Foot and housing of a bench robot arm; 1,200 a year, dry indoor use. Origin: shoulder axis at bench level, x forward, mm.
- Bench: M8 at x -112 and 38, y ±75; 6 mm pins at (-99, ±67).
- Shoulder drive, lowered in from above: Ø110 ring, landing at z 120, twelve M4 on Ø102 reaching 9 below it. Its motor, within Ø85, hangs 99 below.
- Arm: turns above z 165. Its stop, a Ø22 bush on radius 75, hangs to z 156 and strikes M10 screw heads at (-62.8, ±41), seated at z 154, with 1.8 kN. To set the arm's zero, a key joins its hub to a slot in the rim of the drive's pocket, 6.35 wide and 4 deep from z 161, at -125° from x.
- Cable bracket: lands at z 161; M5 at (-120, ±28.5) and (-94, 0), 4 mm dowel at (-98.5, 8.5). Thirteen lines pass up between them.
- Rear connector panel: plane x -128, M4 at y ±43, z 24, 88 and 153.
- Bottom plate, 3.4 thick: M3 at (-118.5, ±44), (-28, ±59), (57, ±26).
- Drive torque 137 N m; tipping moment about 87 N m at rest, 310 N m at peak.

The base must carry a heavy drive high up and still leave room for cables, so I make it a hollow shell, open below and at the rear. A356, gravity die cast, gives 5.5 mm walls with draft; a slide forms the rear opening. Foot, top and rear face are then milled.

A ring 16 mm thick, from z 104 to 120, bears the drive. Its throat starts at Ø88, so the motor passes. The twelve threads lie only 4 mm from the seat's wall, so they go right through and are tapped from inside the base.

The M10 stops sit in Ø32 bosses with 17 mm of thread. The foot's edge is 8 mm thick, thinned to 3 mm by a shallow scoop along each side, and the foot rises inward at 20° to meet the walls. Columns along the walls take the bottom plate's screws, and a 4 mm recess keeps that plate off the bench. A tapped, bare seat inside takes the earth wire.

The model, in CadQuery:

```python
"""Base."""

import math
import cadquery as cq


def polar(radius, angle, x=0, y=0):
    return x + radius * math.cos(math.radians(angle)), y + radius * math.sin(math.radians(angle))


def circle_of(pcd, count, start=0, x=0):
    return [polar(pcd / 2, start + 360 * k / count, x) for k in range(count)]


def both_sides(*spots):
    return [(x, side * y) for x, y in spots for side in (-1, 1)]


def slope(angle):
    return math.tan(math.radians(angle))


J1_RANGE = 132
STOCK = 1.5  # left on castings where they are machined
DRAFT_OUT, DRAFT_IN = 1, 2
LEAD_IN = 0.5  # chamfer at seats and spigots
PRESS = 0.02
PITCH = {3: 0.5, 4: 0.7, 5: 0.8, 6: 1, 10: 1.5}
STOP_THREAD = 10
STOP_HEAD_D = 16
STOP_SEAT_D = 18
BUMPER_D = 22
STOP_R = 75
STOP_MARGIN = 0.3
BASE_STOPS = both_sides(polar(STOP_R, J1_RANGE + STOP_MARGIN + 2 * math.degrees(math.asin((BUMPER_D + STOP_HEAD_D) / (4 * STOP_R)))))
BASE_STOP_BOSS = 32
BASE_STOP_Z = (137, 154)
ZERO_HOLE_ANGLE = -125
ZERO_SLOT, ZERO_SLOT_DEPTH = 6.35, 4
BASE_REAR, BASE_FRONT, BASE_TOP, BASE_SEAT = -128, 68, 155, 161
BASE_FLANK = [(BASE_REAR - STOCK, 54), (-28, 68.5), (22, 63), (BASE_FRONT, 32.5)]  # rear corner, hip, cheek, front corner
BASE_RING = 62.5, 60  # radius of the ring round J1, at its foot and its top
PLINTH = [(BASE_REAR - STOCK, 50.5), (-64, 58), (-68, 0)], [(BASE_REAR - STOCK, 49.5), (-123, 49.5), (-78, 0)]  # at its foot and its top
FOOT_WIDTH, FOOT_EDGE, FOOT_SLOPE, FOOT_CORNER = 174, 8, 20, 5
FOOT_SQUARE, FOOT_FRONT_X, FOOT_HOLE, FOOT_SEAT_D, FOOT_SEAT_Z = 150, 38, 9, 16, 9
FOOT_HOLES = both_sides((FOOT_FRONT_X - FOOT_SQUARE, FOOT_SQUARE / 2), (FOOT_FRONT_X, FOOT_SQUARE / 2))
FOOT_DOWELS, FOOT_DOWEL_D = both_sides((-99, 67)), 6
SCOOP_X, SCOOP_LAND, SCOOP_LEAN, SCOOP_R = -34, 3, 42, 700  # the shallow scoop along each edge of the foot
BASE_WALL, BASE_CEILING, PLINTH_CEILING = 5.5, 148, 143
J1_SEAT_Z, J1_RING_LOW, J1_RING_R, J1_THROAT = 120, 104, 61, 88  # the reducer's seat and the ring that bears it
WINDOW_WIDTH, WINDOW_LOW, WINDOW_HIGH = 72, 16, 139  # behind the rear panel
BOTTOM_RECESS, BOTTOM_DEPTH, BOTTOM_CORNER = [(-124.5, 52), (-28, 67), (30, 64), (64.5, 40)], 4, 10
BOTTOM_SCREWS = both_sides((-118.5, 44), (-28, 59), (57, 26))
BASE_EARTH, BASE_EARTH_Z, BASE_EARTH_SEAT = (-75, -46), 24, 14  # under a column of its own
PANEL_SCREWS, PANEL_THREAD = [(u, v) for u in (-43, 43) for v in (24, 88, 153)], 9.5
CHANNEL = [(-121, 22), (-111, 22), (-102.5, 12)]  # cable way up into the bracket
POST_SCREWS = both_sides((-120, 28.5)) + [(-94, 0)]
POST_DOWEL = (-98.5, 8.5)
ARM_HUB_R = 57.5
J1_GEAR = dict(d=110, ring=24, height=37, pcd=102, screw=4, out_d=85, out_pcd=77, cup=62, shaft=11, hub=(0, 18.3), ring_seal=(88, 1.5), out_seal=(66, 1.5), ratio=80)
RING_SCREWS = 12
BOSS_D = 12


def at(spots, z=0):
    return [(x, y, z) for x, y in spots]


def placed(tool, points):
    """Copies of a tool, one at each point."""
    return cq.Workplane(obj=cq.Compound.makeCompound([tool.val().moved(cq.Location(point)) for point in points]))


def whole(half):
    """The corners of a symmetric outline, anticlockwise, from those on its +y side."""
    return [(x, -y) for x, y in half] + [(x, y) for x, y in half[::-1] if y]


def rounded(corners, z, radius, by=0):
    """A polygon with round corners, moved inward by so much."""
    plan = cq.Wire.makePolygon([cq.Vector(x, y, z) for x, y in corners], close=True)
    if by:
        plan = plan.offset2D(-by, "intersection")[0]
    if radius:
        plan = plan.fillet2D(radius, plan.Vertices())
    return plan


def lofted(low, high):
    """The solid with straight flanks between two outlines."""
    return cq.Workplane(obj=cq.Solid.makeLoft([low, high], True))


def widened(plan, height, draft):
    """An outline extruded upward, widening by the draft."""
    top = plan.offset2D(height * slope(draft), "intersection")[0]
    return lofted(plan, top.moved(cq.Location((0, 0, height))))


def turned(profile):
    """A piece of revolution about z, from its corners (radius, z)."""
    return cq.Workplane("XZ").polyline(profile).close().revolve(360, (0, 0, 0), (0, 1, 0))


def cone(d, z0, z1, draft=DRAFT_IN, edge=0):
    """A drafted boss or core, d across at z0, that widens toward z1; its narrow end may have a round edge."""
    piece = turned([(0, z0), (d / 2, z0), (d / 2 + abs(z1 - z0) * slope(draft), z1), (0, z1)])
    if edge:
        piece = piece.edges("<Z").fillet(edge)
    return piece


def seat(d, mouth, floor):
    """The room of a bore, with a lead-in at its mouth."""
    way = math.copysign(1, floor - mouth)
    return turned([(0, mouth - 3 * way), (d / 2 + LEAD_IN, mouth - 3 * way), (d / 2 + LEAD_IN, mouth), (d / 2, mouth + way * LEAD_IN), (d / 2, floor), (0, floor)])


def drilled(d, depth):
    """The room of a blind hole down from z = 0, with its drill's point."""
    return turned([(0, 0), (d / 2, 0), (d / 2, -depth), (0, -depth - d / 2 * slope(31))])


def tapped(size, depth):
    """The room of a blind thread down from z = 0; the drill goes two pitches further."""
    core, floor = (size - PITCH[size]) / 2, depth + 2 * PITCH[size]
    return turned([(0, 0), (size / 2, 0), (size / 2, -depth), (core, -depth), (core, -floor), (0, -floor - core * slope(31))])


def from_below(tool):
    return tool.rotate((0, 0, 0), (1, 0, 0), 180)


def bores(spots, d, z0, z1):
    """Plain round holes from z0 up to z1."""
    return cq.Workplane("XY", origin=(0, 0, z0)).pushPoints(spots).circle(d / 2).extrude(z1 - z0)


def base_plan(z, by, rear):
    (_, rear_half), (hip_x, hip), (cheek_x, cheek), (nose_x, nose) = BASE_FLANK
    flank = [(rear, rear_half - by), (hip_x, hip - by), (cheek_x - by / 3, cheek - by), (nose_x - by, nose - 0.4 * by)]
    other = [(x, -y) for x, y in flank]
    plan = (
        cq.Workplane("XY", origin=(0, 0, z))
        .moveTo(*flank[1])
        .lineTo(*flank[0])
        .lineTo(*other[0])
        .lineTo(*other[1])
        .threePointArc(other[2], other[3])
        .lineTo(*flank[3])
        .threePointArc(flank[2], flank[1])
        .close()
    )
    return plan.val().fillet2D(4, plan.vertices(">X").vals())


def base_skin():
    rear, half, rise = BASE_REAR - STOCK, FOOT_WIDTH / 2, BASE_TOP + STOCK
    ridge = FOOT_EDGE + half * slope(FOOT_SLOPE)
    length = BASE_FRONT - rear + 2
    skin = (  # foot
        cq.Workplane("XY", origin=(BASE_FRONT - length / 2, 0, -STOCK))
        .sketch()
        .rect(length, FOOT_WIDTH)
        .vertices()
        .fillet(FOOT_CORNER)
        .finalize()
        .extrude(ridge, taper=DRAFT_OUT)
    )
    roof = (
        cq.Workplane("YZ", origin=(rear, 0, 0))
        .polyline([(-half - 1, -STOCK), (half + 1, -STOCK), (half + 1, FOOT_EDGE - slope(FOOT_SLOPE)), (0, ridge), (-half - 1, FOOT_EDGE - slope(FOOT_SLOPE))])
        .close()
        .extrude(-2 * rear)
    )
    skin = skin.intersect(roof)
    for side in (-1, 1):
        edge = cq.Plane(cq.Location((SCOOP_X, side * half, SCOOP_LAND), (side * SCOOP_LEAN, 0, 0)))
        skin = skin.cut(cq.Workplane(edge).center(0, side * SCOOP_R).circle(SCOOP_R).extrude(40, both=True))
    return (
        skin.union(lofted(base_plan(-STOCK, 0, rear), base_plan(BASE_TOP, rise * slope(DRAFT_OUT), rear)))
        .union(turned([(0, BASE_TOP), (BASE_RING[0], BASE_TOP), (BASE_RING[1], BASE_SEAT + STOCK), (0, BASE_SEAT + STOCK)]))
        .union(lofted(rounded(whole(PLINTH[0]), BASE_TOP, 0), rounded(whole(PLINTH[1]), BASE_SEAT + STOCK, 0)))
        .cut(placed(cone(FOOT_SEAT_D, FOOT_SEAT_Z, ridge, 3), at(FOOT_HOLES)))
    )


def base_room():
    """The hollow of the base, open below."""
    lean, rear = (BASE_CEILING + STOCK) * slope(DRAFT_OUT), BASE_REAR + BASE_WALL
    room = (
        lofted(base_plan(-STOCK, BASE_WALL, rear), base_plan(BASE_CEILING, BASE_WALL + lean, rear + lean))
        .cut(cone(2 * J1_RING_R, J1_RING_LOW, BASE_TOP))
        .cut(widened(rounded(whole([(-34, 80), (80, 80)]), J1_RING_LOW, 0), 60, DRAFT_IN))
        .edges(">Z")
        .fillet(3)
        .cut(widened(rounded(whole([(-140, 70), (-86, 70)]), PLINTH_CEILING, 0), 10, 30))
    )
    walls = room.shells().val()
    for (x, y), along in zip(BOTTOM_SCREWS, (-10, -10, 0, 0, 10, 10)):  # columns for the screws, which run on into the walls
        column = cq.Workplane("XY", origin=(x + along, y + math.copysign(10, y), -2 * STOCK)).rect(BOSS_D + 2 * abs(along), BOSS_D + 20).val()
        room = room.cut(widened(column.fillet2D(5, column.Vertices()), BASE_TOP, DRAFT_OUT))

    def in_corner(edge):
        """Whether an edge runs up where a column meets a wall."""
        return edge.BoundingBox().zlen > J1_RING_LOW - 5 and cq.Vertex.makeVertex(*edge.Center().toTuple()).distance(walls) < 1

    room = room.edges().filter(in_corner).fillet(2)
    earth = (  # column of the earth screw
        cq.Workplane("XY", origin=(BASE_EARTH[0], BASE_EARTH[1] - 10, BASE_EARTH_Z - STOCK))
        .slot2D(20 + BOSS_D - 2, BOSS_D - 2, 90)
        .val()
    )
    return room.cut(widened(earth, BASE_TOP, DRAFT_OUT)).cut(placed(cone(BASE_STOP_BOSS, BASE_STOP_Z[0], BASE_TOP), at(BASE_STOPS)))


def base_window():
    return (
        cq.Workplane("YZ", origin=(BASE_REAR - STOCK, 0, (WINDOW_LOW + WINDOW_HIGH) / 2))
        .sketch()
        .rect(WINDOW_WIDTH, WINDOW_HIGH - WINDOW_LOW)
        .vertices()
        .fillet(6)
        .finalize()
        .extrude(22, taper=DRAFT_IN)
    )


def base_cores():
    """The reducer's pocket and the cable way, cored from above."""
    return (
        cone(J1_GEAR["d"] - 3 * STOCK, J1_SEAT_Z + STOCK, BASE_SEAT + STOCK, 1.5, 2)
        .union(cone(J1_THROAT, J1_RING_LOW, J1_SEAT_Z + STOCK))
        .union(lofted(rounded(whole(CHANNEL), PLINTH_CEILING, 3, 1.5), rounded(whole(CHANNEL), BASE_SEAT + STOCK, 3.7, 0.8)))
    )


def base_casting():
    return base_skin().cut(base_room()).cut(base_window()).cut(base_cores())


# foot, rear face and top are faced
base = base_casting().intersect(cq.Workplane("XY").box(300, 300, BASE_SEAT, centered=(False, True, False)).translate((BASE_REAR, 0, 0)))
base = base.cut(cq.Workplane("XY").add(rounded(whole(BOTTOM_RECESS), 0, BOTTOM_CORNER)).toPending().extrude(BOTTOM_DEPTH))
base = base.cut(seat(J1_GEAR["d"], BASE_SEAT, J1_SEAT_Z))
base = base.cut(bores(FOOT_HOLES, FOOT_HOLE, -20, 20))
base = base.cut(bores(FOOT_DOWELS, FOOT_DOWEL_D, -20, 20))
base = base.cut(placed(from_below(tapped(3, 8)), at(BOTTOM_SCREWS, BOTTOM_DEPTH)))
base = base.cut(bores([BASE_EARTH], BASE_EARTH_SEAT, BASE_EARTH_Z - 2 * STOCK, BASE_EARTH_Z))
base = base.cut(placed(from_below(tapped(4, 8)), at([BASE_EARTH], BASE_EARTH_Z)))
# tapped through from below, clear of the seat's wall
base = base.cut(bores(circle_of(J1_GEAR["pcd"], RING_SCREWS, 15), 4, J1_RING_LOW, J1_SEAT_Z))
base = base.cut(placed(tapped(5, 10), at(POST_SCREWS, BASE_SEAT)))
base = base.cut(placed(drilled(4 - PRESS, 7), at([POST_DOWEL], BASE_SEAT)))
base = base.cut(bores(BASE_STOPS, STOP_SEAT_D, BASE_STOP_Z[1], BASE_STOP_Z[1] + 10))
base = base.cut(bores(BASE_STOPS, STOP_THREAD, *BASE_STOP_Z))
base = base.cut(
    cq.Workplane("XY")
    .box(14, ZERO_SLOT, ZERO_SLOT_DEPTH, centered=(True, True, False))
    .rotate((0, 0, 0), (0, 0, 1), ZERO_HOLE_ANGLE)
    .translate((*polar(ARM_HUB_R, ZERO_HOLE_ANGLE), BASE_SEAT - ZERO_SLOT_DEPTH))
)
base = base.cut(placed(tapped(4, PANEL_THREAD).rotate((0, 0, 0), (0, 1, 0), -90), [(BASE_REAR, -u, v) for u, v in PANEL_SCREWS]))

result = base
```
